- One side of a parallelogram that keeps a gripper jaw parallel as it opens. Two links work on each jaw.
- Datum: the screw in the fixed body. With the jaws shut, the jaw's screw lies 17 mm inward and 60 mm forward of it. The gripper's centre line is 27 mm inward, and the other jaw's link mirrors this one across it.
- Both are shoulder screws, 7.98 mm in diameter, with 4.3 mm between the seat and the head.
- The link swings outward through 47 degrees.
- Load: 9.8 kN pull, from a 4.5 kN grip at the jaw's tip shared by two links. The jaw cylinder gives that grip at its full 210 bar.
- Sea water and grit.
- 48 a year.

The link is a plain tension bar, 62.4 mm between centres. Its neighbours leave little room. Under the screw heads 4.3 mm is free, so the link is 4 mm thick and keeps 0.3 mm of play. The jaw's screw is 10 mm from the centre line, so I give the ends a radius of 7.5 mm; two opposite links then stay 5 mm apart when shut.

The weakest section is beside a hole: (15 − 8.05) × 4 = 27.8 mm², which carries 9.8 kN at 353 MPa. 316 stainless yields at 205, so a link of 316 stretches at full grip, with 1.7 times the stress it can bear. I therefore make it of 17-4PH stainless, aged to H1025, which yields at 1000 MPa, 2.8 times the stress, so 4 mm is thick enough. This steel pits sooner than 316 in sea water: the gripper is rinsed with fresh water after a dive, and a pitted link is replaced.

The outline is cut by laser from annealed sheet, and the link is then aged, which shrinks it by a few hundredths of a millimetre. After that the holes are finished to 8.05 mm in a jig, because slack in them lets the jaw tip.

The part in CadQuery (millimetres):

```python
"""Jaw link, of 17-4PH stainless aged to H1025. Keeps a jaw parallel.

x runs outward from the gripper's centre line and y forward; the datum, the screw in the fixed body, is at (27, 207).
"""

import math
import cadquery as cq

JAW_PIVOT = (43, 199)
JAW_KNEE = (26, 259)
IDLER_SHIFT = (-16, 8)


def shifted(point):
    return point[0] + IDLER_SHIFT[0], point[1] + IDLER_SHIFT[1]


ends = [shifted(JAW_PIVOT), shifted(JAW_KNEE)]
(x0, y0), (x1, y1) = ends
middle = ((x0 + x1) / 2, (y0 + y1) / 2)
angle = math.degrees(math.atan2(y1 - y0, x1 - x0))

link = (
    cq.Workplane("XY")
    .pushPoints([middle])
    .slot2D(math.dist(*ends) + 2 * 7.5, 2 * 7.5, angle)
    .pushPoints(ends)
    .circle(8.05 / 2)
    .extrude(4)
)

result = link
```
